Where a hinge lug swings between two aluminium cheeks, something must keep them apart sideways and cover the gap outside a sealed needle bearing. On each side the lug has a seat 16 mm in diameter and 1.5 mm deep, the bearing's 12 mm cup stands 0.3 to 1.5 mm into that seat, and the cheek is 0.5 mm from the lug's face. The hinge swings back and forth sixty times a minute, through 60° at most, in dry, fibre-laden air with light side load, the piece must stay put while the fork is pushed on, and with twelve in a unit the need is 720 a year.

The ring rubs on anodised aluminium without regular greasing, under light load. Acetal suits that and turns cleanly, so each ring is finished complete from the bar.

Thickness sets the hinge's side play. Seat and gap add up to 2 mm, so a ring of 1.95 mm leaves 0.05 mm to the cheek. A thicker one would risk binding when both sides add up.

The outside is 16.06 mm, a light press in the 16 mm seat, so the ring can't fall out while the fork goes on. The bore is 12.2 mm and clears the bearing's cup, so the ring rests on the seat's floor and not on the bearing. Chamfers of 0.3 mm on the outer edges start the press fit and let the cheek slide over.

The part in build123d (millimetres):

```python
"""Thrust ring. Pressed into its seat, so that it stays there while the fork goes on. It runs on the cheek, and covers the gap outside the bearing's seal."""

from build123d import *

LEAD = 0.3  # chamfer on the ring's outer edges
SIDE_GAP = 0.5
RING_D, RING_BORE, RING_SUNK, RING_PRESS, RING_PLAY = 16, 12.2, 1.5, 0.06, 0.05  # thrust rings, with that much play to each cheek
RING_T = RING_SUNK + SIDE_GAP - RING_PLAY
ON_FLOOR = (Align.CENTER, Align.CENTER, Align.MIN)

with BuildPart() as ring:
    Cylinder((RING_D + RING_PRESS) / 2, RING_T, align=ON_FLOOR)
    chamfer(ring.edges().filter_by(GeomType.CIRCLE), LEAD)
    Hole(RING_BORE / 2)

result = ring.part
```
